- Fixed axle on which two gear clusters of a servo turn. z = 0 is the floor of its lower seat.
- Bushes with 3.0 mm bores hold it from z 0 to 2.3 and from 17.7 to 20.0. The seats are closed at 0 and 20.
- Lower cluster: bore 3.02 mm, z 2.4 to 7.8, up to 3,300 rpm.
- Upper cluster: bore 3.0 mm, z 7.9 to 17.6, up to 240 rpm.
- Worst load, at stall: 226 N at z 10.9 and 93 N at z 16, 40 degrees apart.
- Greased; some fine dust may get in.
- It is dropped in by hand, either end first, 20,000 times a year.

The 226 N between bushes 15.4 mm apart bends the pin with 226 x 8.6 x 6.8/15.4 = 858 N mm. The second force adds about 70. Over a section modulus of 2.6 mm³ that is some 360 MPa, near the yield of plain steel. Two gears also run on the surface. Hardened 100Cr6 answers both.

The blank is headed from wire, hardened, and ground to 2.985 mm. That leaves 0.015 mm of play in the 3.0 mm bores: enough to turn and to drop in, and little enough to keep the gear centres.

At 19.8 mm long, the pin has 0.2 mm of end play between the closed seats and still reaches 2.1 mm into the upper bush. Both ends have the same 0.3 mm chamfer, so it has no wrong way round.

The part in CadQuery (millimetres):

```python
"""Centre pin."""

import cadquery as cq

LEAD_IN = 0.3
PIN_BORE, PIN_PLAY = 3.0, 0.015  # ground pins in ground bores
CENTRE_PIN_L = 19.8

outside = PIN_BORE - PIN_PLAY
height = CENTRE_PIN_L
edge = LEAD_IN

result = (
    cq.Workplane("XY")
    .circle(outside / 2)
    .extrude(height)
    .faces("<Z or >Z")
    .edges()
    .chamfer(edge)
)
```
